This part guards the spinning lidar on top of a cleaning robot, and must let it see all round. Heights are from the top of the robot's shell, radii from the lidar's axis. The head is 56 mm across and ends at 15 mm; its beams leave between 3.5 and 10.5 mm. The shell has four round recesses, 6.9 mm wide and 6 mm deep, at radius 39 mm and at 45° to the robot's centre line. Through each floor a 2.9 mm thread-forming screw comes up by 5.5 mm; it also holds the lidar. Panels 2 mm thick surround the part, with a hole of 89.6 mm. A cap sits on top at 18.5 mm, with a spigot 63.2 mm across and 1.5 mm deep. If the robot wedges itself under a sofa, it pushes with 50 N. 200,000 a year.

The lidar wants nothing in its way, and the sofa wants something stiff. Four posts, each 5.5 mm wide at the top and 2 mm thick, join a flange to an upper ring. The slot runs from 2 to 11 mm above the shell, which clears the beams. Each post hides about 9° of the view.

With 50 N shared by four posts 9 mm long and held at both ends, each bends with 12.5 × 4.5 = 56 N mm, or about 16 MPa across its thin side. PC-ABS carries that.

The posts' feet set the flange's thickness. They stand inside the flange and join it only at its inner edge, over a width of 5.1 mm each. If that edge were 1.2 mm thick, the posts would be 9.8 mm long, and their 12.5 × 4.9 = 61 N mm would give 61 / (5.1 × 1.2² / 6) = 50 MPa in a sharp corner, close to where PC-ABS yields, so the part might crack under the sofa. The flange is therefore 2 mm thick right in to the posts, with a radius of 0.5 mm in that corner. The feet then bear 56 / (5.1 × 2² / 6) = 16 MPa.

The upper ring is 71 mm across at most, and the flange's inner edge 72.2 mm. Seen along the axis they don't overlap, so the two mould halves meet in the slot and no slide is needed.

Four bosses of 6.4 mm reach into the shell's recesses. Their pilot holes are 6.1 mm deep and stay closed on top. The flange is 2 mm thick throughout, level with the panels.

The part in CadQuery (millimetres):

```python
"""Turret cage. Its origin is on the lidar's axis at ground level; the top of the robot's shell is at z = 80."""

import math
import cadquery as cq

DRAFT = 0.6  # degrees
LEAN = math.tan(math.radians(DRAFT))
WALL = 2.0
FOOT_R = WALL / 4  # radius of the corner at a post's foot
PILOT = 2.3
BOSS = 6.4
HEIGHT = 103.5
DECK = 82.0
SHELL_TOP = DECK - WALL
TURRET_R, CAP_R, CAP_Z, SLOT_Z, RING_R = 35.5, 32.5, 98.5, 91.0, 44.5
LIDAR_FEET, LIDAR_EAR_Z = 39.0, 72.0


def turned(profile):
    """The body of revolution of a sketch in (radius, z), with its seam toward +y."""
    return cq.Workplane("YZ").placeSketch(profile).revolve(360, (0, 0, 0), (0, 1, 0))


def outline(*corners):
    return cq.Sketch().polygon([*corners, corners[0]])


def turret_r(z):
    return TURRET_R + (CAP_R - TURRET_R) * (z - SLOT_Z) / (HEIGHT - SLOT_Z)


wall = turned(
    outline(
        (TURRET_R - 1.6, SHELL_TOP),
        (TURRET_R + 1.6, SHELL_TOP),
        (TURRET_R + 1.6, DECK),
        (TURRET_R + 0.6, DECK),
        (TURRET_R, SLOT_Z),
        (TURRET_R - WALL, SLOT_Z),
    )
    .vertices(cq.selectors.NearestToPointSelector((TURRET_R + 0.6, DECK, 0)))
    .fillet(FOOT_R)
)  # its foot reaches into the flange

post_top = 2.75
post_foot = post_top - (SLOT_Z - SHELL_TOP) * math.tan(math.radians(1))
post = wall.intersect(
    cq.Workplane("YZ", origin=(30, 0, 0))
    .polyline([(-post_foot, SHELL_TOP), (post_foot, SHELL_TOP), (post_top, SLOT_Z), (-post_top, SLOT_Z)])
    .close()
    .extrude(10)
)

# full thickness right in to the posts
cage = turned(outline((TURRET_R + 0.6, SHELL_TOP), (RING_R, SHELL_TOP), (RING_R, DECK), (TURRET_R + 0.6, DECK)))
for a in (-90, 15, 90, 165):  # four posts
    cage = cage.union(post.rotate((0, 0, 0), (0, 0, 1), a))
cage = cage.union(
    turned(
        outline(
            (TURRET_R - WALL, SLOT_Z),
            (TURRET_R, SLOT_Z),
            (turret_r(CAP_Z), CAP_Z),
            (turret_r(CAP_Z) - WALL, CAP_Z),
        )
    )
)

boss_end = LIDAR_EAR_Z + WALL
pilot_deep = 6.1
feet = cq.Workplane("XY", origin=(0, 0, boss_end)).polarArray(LIDAR_FEET, 45, 360, 4)
bosses = feet.circle(BOSS / 2).extrude(SHELL_TOP - boss_end, taper=-DRAFT)
pilots = (
    cq.Workplane("XY", origin=(0, 0, boss_end))
    .polarArray(LIDAR_FEET, 45, 360, 4)
    .circle((PILOT + LEAN * pilot_deep) / 2)
    .extrude(pilot_deep, taper=DRAFT)
)

result = cage.union(bosses).cut(pilots)
```
